Two track rollers, one behind the other, share a pivot so that both stay on the ground. A pair of these arms, one on each side of the track beam, carries them.

Requirements, from the pivot's axis:
- The pivot is a fixed bronze bush, 24.92 mm across. The arm turns on it between a flange and a washer 7 mm apart.
- The rollers hang on M20 bolts, 100 mm ahead and 100 mm behind, 21.5 mm below the pivot.
- It swings 8° each way, constantly, in mud.
- Worst load: 900 N on one roller, shared by the two arms.
- It gets a coat about 0.08 mm thick on each face.
- 800 a year.

A flat plate does this job, because all three axes are parallel and the bush leaves only 7 mm of width. I take 6 mm S235; coated, it still has over 0.8 mm of side play for grit.

One arm's share is 450 N at 100 mm, or 45 N m at the pivot. The plate is about 48 mm deep there, less the 25 mm hole, with a section modulus near 2,000 mm³. That gives 23 MPa and leaves plenty for shocks.

From the pivot the outline slopes down to the roller holes, which lie 21.5 mm lower, and ends in 17 mm corner radii. The roller holes are 20.5 mm, as their bolts are clamped and don't turn.

The outline is laser-cut. The pivot hole is reamed, because a laser-cut wall is too rough to run on bronze. The arm is then tumbled and powder-coated with that bore masked.

The part in CadQuery (millimetres):

```python
"""Rocker."""

import cadquery as cq

THICK = 6
TREAD = 30
ROLLER_D = 140
BOGIE = (427, 121)
BOGIE_ARM = 100
ROLLER_SINK = 0.5
ROLLERS = [(BOGIE[0] + way * BOGIE_ARM, TREAD + ROLLER_D / 2 - ROLLER_SINK) for way in (-1, 1)]
AXLE_HOLE = 20.5
ROCKER_BUSH_D = 25

drop = ROLLERS[0][1] - BOGIE[1]
end = BOGIE_ARM + 19

rocker = (
    cq.Workplane("XY", origin=(0, 0, -THICK / 2))
    .polyline([(-end, drop - 21), (0, -25), (end, drop - 21), (end, drop + 16), (0, 24), (-end, drop + 16)])
    .close()
    .extrude(THICK)
)
rocker = rocker.edges(cq.selectors.NearestToPointSelector((0, -25, 0))).fillet(60)
rocker = rocker.edges(cq.selectors.NearestToPointSelector((0, 24, 0))).fillet(40)
rocker = rocker.edges("|Z and (<X or >X)").fillet(17)

# Round holes
rocker = (
    rocker.faces(">Z")
    .workplane(origin=(0, 0, 0))
    .hole(ROCKER_BUSH_D)
    .pushPoints([(-BOGIE_ARM, drop), (BOGIE_ARM, drop)])
    .hole(AXLE_HOLE)
)

result = rocker
```
